- Stops a robot's turret mechanically at 170.5° either way from straight ahead.
- Datum: turret axis, x forward, z up from the floor; mm. The block stands at the rear, on −x.
- Turret lug: 34 wide, from radius 148 to 172, underside at z 153. The skirt above it has its underside at z 177 from radius 153 outward, and lower inside that.
- Base: a cast-iron plinth, from x −205 forward to the base's drum, y ±78, top at z 150, 34 thick; it may be pocketed and tapped. The drum, of radius 144 about the turret axis, rises to z 165.
- A urethane saddle pad covers the striking part, 3 thick on the flanks and 2.5 on top; its M5 screw is at x −186, y 0.
- Worst blow: about 80 kN sideways at radius 164, after a runaway at full speed. It must not yield.
- Dust and mist; 800 needed a year.

The blow decides the material. A tongue reaches in under the skirt to x −156, and a wall 52 mm wide carries it from x −176 back. At that root the tongue is 18.3 mm thick and 22 high. If the wall alone held it, 80 kN × 12 mm / (22 × 18.3² / 6) gives about 780 MPa. I therefore use 42CrMo4, quenched and tempered to 34 HRC, which yields at about 950.

The flanks taper by 9.5° each, so that pad and lug meet face to face at 170.5°. The foot, 50 × 96 × 10 mm, is made to sink into a pocket of the plinth, whose walls then take the side load; two 11 mm holes at y ±38 take screws that only hold it down. A 4 mm fillet joins the upright to the foot.

Flat bar is milled in two set-ups. The top ends at z 172, which leaves 2.5 mm between pad and skirt.

The model, in build123d:

```python
"""Stop block."""

import math
from collections import namedtuple
from functools import cache
from build123d import *

DRAFT = 1.5  # degrees, on all sand castings


def top(z, x=0, y=0):
    """A face that looks up; its own axes are x, y."""
    return Plane((x, y, z), (1, 0, 0), (0, 0, 1))


def behind(plane, by=0):
    """The face that looks the other way, so far behind this one; its second axis is reversed."""
    return Plane(plane.origin - plane.z_dir * by, plane.x_dir, -plane.z_dir)


def grid(us, vs):
    return [(u, v) for u in us for v in vs]


def corners(*points):
    """An outline from its corners (u, v, radius), anticlockwise: a list of arcs (u, v, radius), hollow ones negative."""
    arcs = []
    for before, (u, v, r), after in zip(points[-1:] + points[:-1], points, points[1:] + points[:1]):
        a, b = (Vector(p[0] - u, p[1] - v).normalized() for p in (before, after))
        centre = Vector(u, v) + (a + b).normalized() * (r / math.sin(math.acos(a.dot(b)) / 2))
        arcs.append((centre.X, centre.Y, math.copysign(r, b.cross(a).Z)))
    return arcs


def oblong(u0, v0, u1, v1, r):
    return corners((u0, v0, r), (u1, v0, r), (u1, v1, r), (u0, v1, r))


def tangents(arcs, inset=0):
    """The straight from each arc of an outline to the next, as its two ends."""
    runs = []
    for (u0, v0, r0), (u1, v1, r1) in zip(arcs, arcs[1:] + arcs[:1]):
        way = math.atan2(v1 - v0, u1 - u0) - math.acos((r0 - r1) / math.hypot(u1 - u0, v1 - v0))
        runs.append([(u + (r - inset) * math.cos(way), v + (r - inset) * math.sin(way)) for u, v, r in ((u0, v0, r0), (u1, v1, r1))])
    return runs


def outline(plane, arcs, inset=0):
    """The sketch of an outline of arcs and their tangents."""
    runs, edges = tangents(arcs, inset), []
    for (start, end), (after, _) in zip(runs, runs[1:] + runs[:1]):
        edges += [Edge.make_line(start, end), Edge.make_tangent_arc(end, Vector(end) - Vector(start), after)]
    return plane * Face(Wire(edges))


def polygon(plane, *points):
    return plane * Face(Wire.make_polygon(points))


def spin(profile, plane=Plane.XY, mode=Mode.ADD):
    """A profile of (diameter, height) points, revolved about the plane's normal."""
    section = polygon(Plane(plane.origin, plane.x_dir, -plane.y_dir), *[(d / 2, z) for d, z in profile])
    return revolve(section, Axis(plane.origin, plane.z_dir), mode=mode)


@cache
def drawn(arcs, height, edge, draft):
    with BuildPart() as part:
        extrude(outline(Plane.XY, list(arcs)), height, taper=draft)
        if edge:
            fillet(part.faces().sort_by(Axis.Z)[-1].edges(), edge)
    return part.part


def boss(plane, arcs, height, edge=0, draft=DRAFT, mode=Mode.ADD):
    """An outline raised from a plane with draft, its top edge rounded."""
    return add(plane * drawn(tuple(arcs), height, edge, draft), mode=mode)


def mirrored(arcs):
    """The same outline as seen from behind."""
    return [(u, -v, r) for u, v, r in arcs[::-1]]


PITCH = {3: 0.5, 4: 0.7, 5: 0.8, 6: 1, 8: 1.25, 10: 1.5, 12: 1.75}  # ISO 261 coarse
CLEAR = {3: 3.4, 4: 4.5, 5: 5.5, 6: 6.6, 8: 9, 10: 11, 12: 13.5, 16: 18}  # ISO 273 medium
LEAD_IN, POINT = 0.6, 140  # chamfer at the mouth of a fit; angle of the drills
Holes = namedtuple("Holes", "plane spots d depth kind blind head pitch", defaults=("drill", False, None, None))
Seat = namedtuple("Seat", "plane d depth raw fit above", defaults=(0, False, 0))
Groove = namedtuple("Groove", "plane inner outer depth")
Track = namedtuple("Track", "plane arcs width depth")  # a groove along an outline
Pocket = namedtuple("Pocket", "plane arcs depth above r", defaults=(0, 0))  # r: the radius between wall and floor


def taps(plane, spots, d, depth, blind=True, head=None, pitch=None):
    return Holes(plane, spots, d, depth, "tap", blind, head, pitch or PITCH[d])


def passes(plane, spots, screw, depth, head=None):
    return Holes(plane, spots, CLEAR[screw], depth, "drill", False, head)


def pilot(holes):
    """Diameter of the drill that goes first, and the depth of its shoulder."""
    if holes.kind == "tap":
        return round(holes.d - holes.pitch + 0.001, 1), holes.depth + 3 * holes.pitch * holes.blind
    if holes.kind in ("ream", "gauge"):
        return round(holes.d - 0.2, 1), holes.depth + holes.blind * (holes.kind == "ream")
    return holes.d, holes.depth


def cut(*features):
    """Cuts machined features into the part that is being built."""
    for f in features:
        if isinstance(f, Holes):
            d, deep = pilot(f)
            mouth = [(0, f.head[1]), f.head, (f.head[0], 0)] if f.head else [(0, 0)]
            foot = [(d, -f.depth)] * (d < f.d and f.blind) + [(d, -deep)] * (deep > f.depth) + [(0, -deep - f.blind * d / 2 / math.tan(math.radians(POINT / 2)))]
            bit = spin(mouth + [(f.d, 0), (f.d, -f.depth)] + foot, mode=Mode.PRIVATE)
            with Locations(f.plane), Locations(*f.spots):
                add(bit, mode=Mode.SUBTRACT)
        elif isinstance(f, Seat):
            mouth = [(0, 0), (f.d + 2 * LEAD_IN, 0), (f.d, -LEAD_IN)] if f.fit else [(0, f.above), (f.d, f.above)]
            spin(mouth + [(f.d, -f.depth), (0, -f.depth)], f.plane, Mode.SUBTRACT)
        elif isinstance(f, Groove):
            spin([(f.inner, 0), (f.outer, 0), (f.outer, -f.depth), (f.inner, -f.depth)], f.plane, Mode.SUBTRACT)
        elif isinstance(f, Track):
            extrude(outline(f.plane, f.arcs, -f.width / 2) - outline(f.plane, f.arcs, f.width / 2), f.depth, dir=-f.plane.z_dir, mode=Mode.SUBTRACT)
        elif isinstance(f, Pocket) and f.r:
            boss(behind(f.plane.offset(f.above)), mirrored(f.arcs), f.depth + f.above, f.r, 0, Mode.SUBTRACT)
        elif isinstance(f, Pocket):
            extrude(outline(f.plane.offset(-f.depth), f.arcs), f.depth + f.above, dir=f.plane.z_dir, mode=Mode.SUBTRACT)
        else:
            extrude(polygon(f.plane, (f.u0, f.v0), (f.u1, f.v0), (f.u1, f.v1), (f.u0, f.v1)), f.above, dir=f.plane.z_dir, mode=Mode.SUBTRACT)


def plate(plane, arcs, thickness, mode=Mode.ADD):
    return extrude(outline(plane, arcs), thickness, dir=plane.z_dir, mode=mode)


STOP_ANGLE = 170.5
STOP_Z = (140, 150, 172)
STOP_FILLET = 4
STOP_FOOT = oblong(-199, -48, -149, 48, 6)
STOP_WALL_X, STOP_WALL_W, STOP_TONGUE_X, STOP_SCREW_X, STOP_SCREW_Y, STOP_PAD = (-194, -176), 52, -156, -186, 38, (3, 2.5)  # STOP_PAD: the pad's thickness on the flanks and on top
LUG_W = 34
STOP_BLOCK = dict(screws=passes(top(STOP_Z[1]), grid([STOP_SCREW_X], (-STOP_SCREW_Y, STOP_SCREW_Y)), 10, STOP_Z[1] - STOP_Z[0]), pad=taps(top(STOP_Z[2]), [(STOP_SCREW_X, 0)], 5, 10))


def tongue_corner(x, side, pad=0):
    """A point of the stop's flank, or of the pad on it, which lies parallel to the lug's when they meet."""
    angle = math.radians(180 - STOP_ANGLE)
    return x, side * (-x * math.sin(angle) - LUG_W / 2 - STOP_PAD[0] + pad) / math.cos(angle)


def stop_plan():
    (back, root), half = STOP_WALL_X, STOP_WALL_W / 2
    return [(back, -half, 4), (root, -half, 4), (*tongue_corner(root, -1), 6), (*tongue_corner(STOP_TONGUE_X, -1), 2),
            (*tongue_corner(STOP_TONGUE_X, 1), 2), (*tongue_corner(root, 1), 6), (root, half, 4), (back, half, 4)]


sole, foot, crest = STOP_Z
with BuildPart() as stop:
    plate(top(sole), STOP_FOOT, foot - sole)
    plate(top(foot), corners(*stop_plan()), crest - foot)
    fillet(stop.faces().filter_by(Plane.XY).sort_by(Axis.Z)[1].inner_wires()[0].edges(), STOP_FILLET)
    cut(*STOP_BLOCK.values())

result = stop.part
```
